The cold pot of our freeze dryer hangs in a hole in a steel deck. Please design what joins the two without chilling the deck, which must stay free of dew at 25 °C and 60% humidity.

Radii are from the pot's axis. The pot's steel flange reaches out to 136 mm and the deck starts at 139 mm; their undersides are level. The flange has six M4 threads at 124 mm, the deck six M5 nuts at 175 mm, both at 15°, 75°, 135° and so on, open downward.

Below the flange the pot's wall has a radius of 111.5 mm, and a coil soldered round it reaches 121 mm. The coil is on before your part is fitted. Foam is later poured against your underside out to 161 mm, and silicone into the 3 mm joint from above.

Pot, ice, loaded rack and cover weigh 200 N together. We build 300 machines a year.

Acetal conducts heat about fifty times less than stainless steel and is stiff enough to carry the pot. Each piece is laser cut from 10 mm sheet and then drilled.

The pieces are halves of a ring, because the bore of 228 mm is smaller than the coil's 242 mm: a whole ring would not pass over it. The bore clears the pot's wall by 2.5 mm. A gap of 0.5 mm between the halves keeps them from meeting before their holes line up.

Each half has three 4.5 mm holes for the flange and three 5.5 mm holes for the deck. The outer row lies beyond the foam, so the pot can be unscrewed from the deck later. The outside radius of 186 mm leaves 8 mm of material round those holes.

Half the load, 100 N, acts 51 mm inside the deck screws: 5,100 N mm / (533 x 10²/6) = 0.6 MPa. The ring also closes the joint from below while the silicone is poured.

CAD program (OpenSCAD, mm):

```openscad
// Thermal break.

$fn = 96;

CLEAR_M4 = 4.5;
CLEAR_M5 = 5.5;
BREAK_R = [114, 186];
BREAK_T = 10;
BREAK_SPLIT = 0.5;
FLANGE_BOLT_R = 124;
DECK_BOLT_R = 175;
BOLT_ANGLES = [15, 75, 135];

eps = 0.01;

module half_ring() {
    intersection() {
        difference() {
            circle(BREAK_R[1], $fn = 360);
            circle(BREAK_R[0], $fn = 360);
        }
        translate([-BREAK_R[1] - 1, BREAK_SPLIT / 2])
            square([2 * BREAK_R[1] + 2, BREAK_R[1] + 1]);
    }
}

module bolt_holes(r, d) {
    for (a = BOLT_ANGLES)
        rotate([0, 0, a])
            translate([r, 0, -eps])
                cylinder(h = BREAK_T + 2 * eps, d = d);
}

difference() {
    linear_extrude(BREAK_T) half_ring();
    bolt_holes(FLANGE_BOLT_R, CLEAR_M4);
    bolt_holes(DECK_BOLT_R, CLEAR_M5);
}
```
